Six of these hold a drone's payload plate under the floor of its battery box. The plate's upper face and the floor's lower face are 68.5 mm apart, and at each place both sheets have two 3.4 mm holes, 11 mm apart and in line with each other. The plate is 2 mm thick, the floor 1.5 mm. If the two middle ones alone carried a 25 kg payload at 2 g, each would be pulled with 245 N. It should keep the plate from swaying along the line of the holes, resist rain, and allow the plate to be removed with a hex key. Mass matters, as every gram flies, and the year's need is 1,200.

The piece is a short tie with two screws at each end, so that it cannot turn and resists sway along the line of the holes. It is milled from 6061 and anodised, with M3 threads cut straight into its ends.

The outline is 18 × 68.5 mm and 6 mm thick, which leaves 1.5 mm of metal on each side of a thread. The threads are 8 mm deep; an M3 × 8 screw engages by 6 mm through the plate and 6.5 mm through the floor.

Between the ends less width is needed, so both edges are cut in to a 7 mm waist. There 245 N on 42 mm² gives 6 MPa. Sway bends the waist as well: with both ends held square, 245 N sideways on one tie would put 245 × 17.25 = 4,230 N·mm on it where the corners begin, and with a section modulus of 49 mm³ that is 86 MPa. Together they make 92 MPa, well under the 240 MPa or so at which 6061-T6 yields. The waist could be thinner still by strength alone, but its stiffness against sway falls with the cube of its width. The full-width ends are 11 mm high. Corners of 6 mm radius lead into the waist: they suit a stout end mill and leave metal under the drilled holes.

The part in CadQuery (millimetres):

```python
"""Post."""

import math
import cadquery as cq

SHEET_T = 1.5
PITCH = {3: 0.5, 4: 0.7}
BOX_Z = 490
TRAY_Z = 420
POST_W = 18
POST_T = 6
POST_WAIST = 7
POST_END = 11
POST_PITCH = 11
POST_THREAD = 8
POST_H = BOX_Z - SHEET_T - TRAY_Z


def tapped_hole(d, depth):
    """A blind thread, drilled three pitches deeper."""
    core, drilled = (d - PITCH[d]) / 2, depth + 3 * PITCH[d]
    tip = core * math.tan(math.radians(20))
    return (
        cq.Workplane("XZ")
        .polyline([(0, 0), (d / 2, 0), (d / 2, -depth), (core, -depth), (core, -drilled), (0, -drilled - tip)])
        .close()
        .revolve(360, (0, 0, 0), (0, 1, 0))
    )


post = cq.Workplane("XY").box(POST_W, POST_T, POST_H)

notch = cq.Workplane("XY").box(POST_W, 2 * POST_T, POST_H - 2 * POST_END).edges("|Y").fillet(6)
for x in (-(POST_WAIST + POST_W) / 2, (POST_WAIST + POST_W) / 2):
    post = post.cut(notch.translate((x, 0, 0)))

for x in (-POST_PITCH / 2, POST_PITCH / 2):
    thread = tapped_hole(3, POST_THREAD).translate((x, 0, POST_H / 2))
    post = post.cut(thread).cut(thread.mirror("XY"))

result = post
```
